- Job: one lever of a two-handed bolt cutter.
- Datum: centre pivot axis; y toward the hand, x outward.
- At the datum: the other handle's tongue, 5.8 mm thick with a 10.5 mm end radius, swings 95°. The pivot pin has a 9.9 mm journal and an 8 mm end, whose shoulder must seat on this handle.
- A link 8.4 mm wide inside straddles the outer edge. Its back's inner face is at x = 24. It is held by a 7 mm pin at (19.5, 48) and an M5 screw along x at y = 34.5, reaching in to x = 16.
- An adjusting screw with a 3 mm radius ball point, centred at (20.5, 16), presses inward with 14 kN.
- Rubber grip: mouth at (33, 236), bore 17 × 11.5 mm tapering to 12.5 × 9.5 mm, 103 mm deep.
- Hand force 620 N at y = 291.
- Shut, it must stop against its mate with y splayed 1° from the centre line.
- 20,000 a year; rain and mud.

The thickness has to change along the lever: a thick ear, a thin seat inside the link and a tang for the grip. A drop forging in C45, hardened afterwards, gives all of these in one piece.

The ear is 15 mm thick and slit 6 mm wide, which leaves two 4.5 mm cheeks. One is bored 10 mm and the other 8 mm, so the pin's shoulder seats on the inner face of the second. The slot ends 11 mm from the pivot, clear of the tongue.

The seat is milled to 8 mm. The ball point rests in a matching socket inside a 9 mm spot face: 14,000 N on 25 mm² is 560 N/mm², against a yield of about 700 with the steel tempered to some 30 HRC. The M5 thread is 10 mm deep in a 12 mm hole, which leaves room for the tap.

Between seat and tang the bar has ribs round a 5 mm web, with 7° of draft. A lug about 87 mm from the pivot meets the mate's and takes the closing blow. The tang is about 0.5 mm larger than the grip's bore. Powder coat covers all but the working faces and the tang.

The model, in CadQuery:

```python
"""Fork handle."""

import math
import cadquery as cq

POCKET_SLOPE = 30
SPLAY = 2.5
SHUT = 3
HINGE = (19.5, 48)
SET_Y = 16
LOCK_Y = 34.5
DRAFT, EDGE_R, STOCK = 7, 1.5, 1
EAR_R, EAR_T, EAR_BLEND = 10.5, 15, 25
HANDLE_OUTLINE = [(-3, 3, 0), (10, 0, 0), (12.2, 15, 60), (12.2, 57, 9), (29.5, 57, 3), (38, 172, 400),
                  (39.5, 211, 50), (42, 228, 60), (39.5, 338, 4), (26.5, 338, 4), (24, 228, 60), (28, 208, 50),
                  (25, 178, 400), (10, 78, 1000), (4, 32, 100)]
HANDLE_SIDE = [(-15, 0, 0), (345, 0, 0), (345, 5, 0), (230, 6, 200), (208, 5, 200), (95, 6, 2000),
               (20, EAR_T / 2, 600), (-15, EAR_T / 2, 0)]  # (y, z, radius)
GROOVE = [(14, 42, 1), (22, 42, 1), (32.5, 172, 400), (34.5, 208, 0.8), (32.5, 208, 0.8), (30.5, 178, 400)]
WEB_T = 5
SEAT_T, SEAT_X = 8, 22.5  # the flat inside the link
BALL_X, BALL_R, SPOT_X, SPOT_D = 20.5, 3, 19.5, 9  # the set screw's ball point fills a socket in a spot face
SEAT_OUTLINE = [(5.5, -4, 2), (SPOT_X + STOCK, 9, 3), (SEAT_X, 28, 20), (SEAT_X, 40.5, 5), (28.5, 45, 3), (29.2, 58.3, 1),
                (11, 58.3, 10), (6, 30, 3)]  # its slanted front braces the ear
SEAT_FACE = (11.5, 58, 9)  # inner corner of the seat's milled faces
LUG, LUG_T, LUG_BLEND = [(0, 81.5, 2.5), (14, 76, 2.5), (17, 98, 2.5), (0, 92.5, 2.5)], 4.5, 2
FORK_W = 6
SHOULDER = 11
SHOULDER_ANGLE = 25
CENTRE_D = 10
HINGE_D, CENTRE_END_D = 7, 8  # rivet shanks swell to fill their holes when they are set
LOCK_D = 5
LOCK_TAP = 10
LOCK_DRILL = 12
PITCH = {5: 0.8, 6: 1, 7: 1, 8: 1.25}
FAR = 80
UP = cq.Vector(0, 0, 1)


def outline(corners):
    """Edges of a closed polyline with rounded corners, from the side that leads to the first corner."""
    points = [cq.Vector(x, y) for x, y, _ in corners]
    rounds = []
    for i, point in enumerate(points):
        radius = corners[i][2]
        before = (points[i - 1] - point).normalized()
        after = (points[(i + 1) % len(points)] - point).normalized()
        half = before.getAngle(after) / 2
        reach = radius / math.tan(half)
        middle = (before + after).normalized() * (radius / math.sin(half) - radius)
        rounds.append((point + before * reach, point + middle, point + after * reach))
    edges = []
    for i, arc in enumerate(rounds):
        edges.append(cq.Edge.makeLine(rounds[i - 1][2], arc[0]))
        if corners[i][2]:
            edges.append(cq.Edge.makeThreePointArc(*arc))
    return edges


def drafted(edges, height, angle):
    """A block on a smooth counterclockwise outline, with walls that lean inwards by the angle."""
    lean = UP * (height * math.tan(math.radians(angle)))
    rim, walls = [], []
    for edge in edges:
        low = [edge.positionAt(t) for t in (0, 0.5, 1)]
        high = [edge.positionAt(t) + lean.cross(edge.tangentAt(t)) + UP * height for t in (0, 0.5, 1)]
        if edge.geomType() == "LINE":
            rim.append(cq.Edge.makeLine(high[0], high[2]))
            border = cq.Wire.makePolygon([low[0], low[2], high[2], high[0]], close=True)
            walls.append(cq.Face.makeFromWires(border))
        else:
            rim.append(cq.Edge.makeThreePointArc(*high))
            centre = edge.arcCenter()
            span = math.degrees(edge.Length() / edge.radius())
            middle = low[1] - centre
            start = math.degrees(math.atan2(middle.y, middle.x)) - span / 2
            cone = cq.Solid.makeCone(edge.radius(), rim[-1].radius(), height, centre, UP, span)
            cone = cone.rotate(centre, centre + UP, start)
            walls.append(cq.Workplane(obj=cone).faces("%CONE").val())
    caps = [cq.Face.makeFromWires(cq.Wire.assembleEdges(loop)) for loop in (edges, rim)]
    return cq.Workplane(obj=cq.Solid.makeSolid(cq.Shell.makeShell(caps + walls)))


def pocket(corners, floor, radius):
    """A hollow that the die sinks into a forging."""
    hollow = drafted(outline(corners), EAR_T / 2 - floor, -POCKET_SLOPE).translate((0, 0, floor))
    return hollow.faces("<Z").edges().fillet(radius)


def ear_blend(low, high, side):
    """Start, middle and end of the arc from the shank's right (1) or left (-1) side to the ear."""
    low, high = cq.Vector(*low[:2]), cq.Vector(*high[:2])
    along = (high - low).normalized()
    out = along.cross(UP * side)
    offset = low.dot(out) + EAR_BLEND
    centre = out * offset + along * math.sqrt((EAR_R + EAR_BLEND) ** 2 - offset ** 2)
    foot = centre - out * EAR_BLEND
    touch = centre * (EAR_R / (EAR_R + EAR_BLEND))
    middle = centre + ((foot + touch) * 0.5 - centre).normalized() * EAR_BLEND
    return foot, middle, touch


def handle_plan():
    """The shank's outline, blended into the round ear."""
    right = ear_blend(HANDLE_OUTLINE[1], HANDLE_OUTLINE[2], 1)
    left = ear_blend(HANDLE_OUTLINE[0], HANDLE_OUTLINE[-1], -1)
    shank = outline([(right[0].x, right[0].y, 0), *HANDLE_OUTLINE[2:], (left[0].x, left[0].y, 0)])[1:]
    return shank + [
        cq.Edge.makeThreePointArc(*left),
        cq.Edge.makeThreePointArc(left[2], cq.Vector(0, -EAR_R), right[2]),
        cq.Edge.makeThreePointArc(right[2], right[1], right[0]),
    ]


def handle_forging():
    """Both handles come from one forging: ear, ribbed shank, tang, stop lug and link seat."""
    lug = (
        drafted(outline(LUG), LUG_T / 2, DRAFT)
        .faces(">Z").edges().fillet(EDGE_R)
        .rotate((0, 0, 0), (0, 0, 1), SPLAY - SHUT / 2)
    )
    side = cq.Sketch().face(cq.Wire.assembleEdges(outline(HANDLE_SIDE)))
    handle = (
        drafted(handle_plan(), EAR_T / 2 + 1, DRAFT)
        .intersect(cq.Workplane("YZ").placeSketch(side).extrude(FAR, both=True))
        .cut(pocket(GROOVE, WEB_T / 2, EDGE_R))
    )

    # the border of the top, without the edges between its faces
    top = [e for f in handle.faces().vals() if f.normalAt().z > 0.99 and f.Center().z > SEAT_T / 2 for e in f.Edges()]
    handle = handle.newObject([e for e in top if sum(e.isSame(other) for other in top) == 1]).fillet(EDGE_R)

    # the lug is blended where it leaves the shank's wall
    shank = handle.val()
    handle = handle.union(lug)
    handle = (
        handle.edges(cq.selectors.BoxSelector((-5, 70, 0.01), (20, 105, LUG_T / 2 + 0.1)))
        .filter(lambda e: cq.Vertex.makeVertex(*e.positionAt(0.5).toTuple()).distance(shank) < 1e-3)
        .fillet(LUG_BLEND)
    )
    handle = handle.union(drafted(outline(SEAT_OUTLINE), SEAT_T / 2 + STOCK, DRAFT))
    return handle.mirror("XY", union=True)


def seat_bore(y, diameter, depth):
    """A bore from the seat's flat towards the shank."""
    return cq.Workplane("YZ", origin=(SEAT_X, y, 0)).circle(diameter / 2).extrude(-depth)


def seated_handle():
    milled = (
        cq.Workplane("XY", origin=(SEAT_FACE[0] + FAR / 2, SEAT_FACE[1] - FAR / 2, SEAT_T / 2))
        .rect(FAR, FAR)
        .extrude(EAR_T)
        .edges("|Z")
        .fillet(SEAT_FACE[2])
    )
    return (
        handle_forging()
        .cut(milled)
        .cut(milled.mirror("XY"))
        .cut(cq.Workplane("XY", origin=(*HINGE, 0)).circle(HINGE_D / 2).extrude(EAR_T, both=True))
        .cut(seat_bore(LOCK_Y, LOCK_D, LOCK_TAP))
        .cut(seat_bore(LOCK_Y, LOCK_D - PITCH[LOCK_D], LOCK_DRILL))
        .cut(seat_bore(SET_Y, SPOT_D, SEAT_X - SPOT_X))
        .cut(cq.Workplane("XY", origin=(BALL_X, SET_Y, 0)).sphere(BALL_R))
    )


def ear_layer(low, high):
    """A layer of the ear, as far as the slanted shoulder."""
    return (
        cq.Workplane("XY")
        .box(FAR, FAR, high - low)
        .translate((SHOULDER - FAR / 2, 0, (low + high) / 2))
        .rotate((0, 0, 0), (0, 0, 1), SHOULDER_ANGLE)
    )


ear_face = cq.Workplane("XY", origin=(0, 0, -EAR_T / 2))
handle = (
    seated_handle()
    .cut(ear_layer(-FORK_W / 2, FORK_W / 2))
    .cut(ear_face.circle(CENTRE_D / 2).extrude(EAR_T / 2))
    .cut(cq.Workplane("XY", origin=(0, 0, -EAR_T / 2)).circle(CENTRE_END_D / 2).extrude(2 * EAR_T))
)

result = handle
```
